Please design the underside cover of a drone's motor pod. It also cools the speed controller and clamps it in place. The controller gives off roughly 2 W in hover and 5 W at full power, and the cover's outside lies in the rotor's wash.

Datum: the motor axis, with z = 0 at the cover's outer face and z up into the pod. The pod is 50 mm across. The controller is a disc 45 across and 1.6 thick with its underside at z = 5.4, backed by the pod's posts. Its edge has a notch 2.6 across at each screw. Four 2.2 x 9.5 tapping screws, heads 4.2 across and 1.8 high, go up into those posts at radius 22.5, at 35, 140, 220 and 325°. The hot strips are centred at x = -4.2 and x = 7.8 and carry soft pads 7 x 20 x 1, to be squeezed to 0.7.

The arm's sleeve, 25.4 across with its axis at z = 12, comes in from -x and ends at x = -23.7. We need 4000 a year.

The cover has to conduct heat and hold a close height to the board, at 4000 a year. Die-cast A380 does both in one piece, where a plastic cover would need a separate heat sink.

The floor is 1.5 mm thick with a rim 3.5 mm high. Two pedestals rise 3.2 mm from the floor to z = 4.7, which leaves the 0.7 mm for the squeezed pads. Their tops are 5 × 18 mm, so each pad overlaps all round. Their flanks slope 6° and run into the floor with a 0.8 mm fillet, which helps the casting release and the heat spread.

Four bosses reach z = 5.4 and press the board against the pod's posts, so the screws need no other clamp. The screw heads sit in slots 2 mm deep, open to the rim, and stay below the outer face. Straight walls would drag in the die, so the slots have 3° of draft and widen from 4.6 mm at the heads' seats to 4.8 mm at the outer face. A flat at x = -22.2 clears the arm's sleeve by 1.5 mm. The outside is painted, with the pedestals masked to keep bare metal under the pads.

The part in CadQuery (millimetres):

```python
"""Pod cover. Die-cast, and the speed controller's heat sink: its outside lies in the rotor's wash."""

import math
import cadquery as cq

BOARD_T = 1.6
POD_D = 50
POD_SKIRT = -5
SLEEVE_END = -23.7
POD_SCREW_R, POD_SCREW_ANGLES = 22.5, (35, 140, 220, 325)
COVER_Z, COVER_T, COVER_RIM, COVER_SINK = -12, 1.5, 3.5, 2
ESC_PHASE_X = 1.8
SINK_X, SINK_TOP, SINK_H = 6, (5, 18), 3.2  # the cover's two pedestals under the transistors


def polar(radius, angle):
    return radius * math.cos(math.radians(angle)), radius * math.sin(math.radians(angle))


def spread(height, taper):
    """How far a drafted wall moves out over its height."""
    return height * math.tan(math.radians(taper))


POD_SCREWS = [polar(POD_SCREW_R, angle) for angle in POD_SCREW_ANGLES]


def screw_cones(bottom_r, top_r, z, height):
    cone = cq.Solid.makeCone(bottom_r, top_r, height)
    return (
        cq.Workplane("XY", origin=(0, 0, z))
        .pushPoints(POD_SCREWS)
        .eachpoint(lambda loc: cone.moved(loc), True)
    )


rim, boss = POD_D / 2, POD_SKIRT - BOARD_T - COVER_Z
cover = (
    cq.Workplane("XZ")
    .polyline([(0, 0), (rim - 0.7, 0), (rim - 0.1, 0.6), (rim, COVER_RIM), (rim - COVER_T, COVER_RIM), (rim - COVER_T - 0.2, COVER_T), (0, COVER_T)])
    .close()
    .revolve(360, (0, 0), (0, 1))
)
cover = cover.union(screw_cones(3.8, 3.6, COVER_T, COVER_RIM - COVER_T))
cover = cover.union(screw_cones(2.65, 2.45, COVER_T, boss - COVER_T))

foot = spread(SINK_H, 6)
pedestals = (
    cq.Sketch()
    .rarray(2 * SINK_X, 1, 2, 1)
    .rect(SINK_TOP[0] + 2 * foot, SINK_TOP[1] + 2 * foot)
    .reset()
    .vertices()
    .fillet(1 + foot)
)
cover = cover.union(
    cq.Workplane("XY", origin=(ESC_PHASE_X, 0, COVER_T)).placeSketch(pedestals).extrude(SINK_H, taper=6)
)
cover = cover.edges(
    cq.selectors.BoxSelector((-12, -12, COVER_T - 0.01), (12, 12, COVER_T + 0.01))
).fillet(0.8)

cover = cover.cut(
    cq.Workplane("XZ")
    .polyline([(rim - 0.1, 0.6), (rim + 3, 0.6), (rim + 3, COVER_RIM), (rim, COVER_RIM)])
    .close()
    .revolve(360, (0, 0), (0, 1))
)

# slots for the screw heads, wider at the outer face to leave the die
slot_w = 4.6 + 2 * spread(COVER_SINK, 3)
slot = (
    cq.Workplane("XY")
    .center(POD_SCREW_R + 3, 0)
    .slot2D(6 + slot_w, slot_w)
    .extrude(COVER_SINK, taper=3)
)
for angle in POD_SCREW_ANGLES:
    cover = cover.cut(slot.rotate((0, 0, 0), (0, 0, 1), angle))
cover = cover.cut(screw_cones(1.25, 1.4, COVER_SINK, boss - COVER_SINK))

# clears the sleeve
gap = spread(COVER_RIM, 2)
cover = cover.cut(
    cq.Workplane("XY")
    .center(SLEEVE_END - 2.5, 0)
    .rect(8 + 2 * gap, 21 + 2 * gap)
    .extrude(COVER_RIM, taper=2)
)

result = cover
```
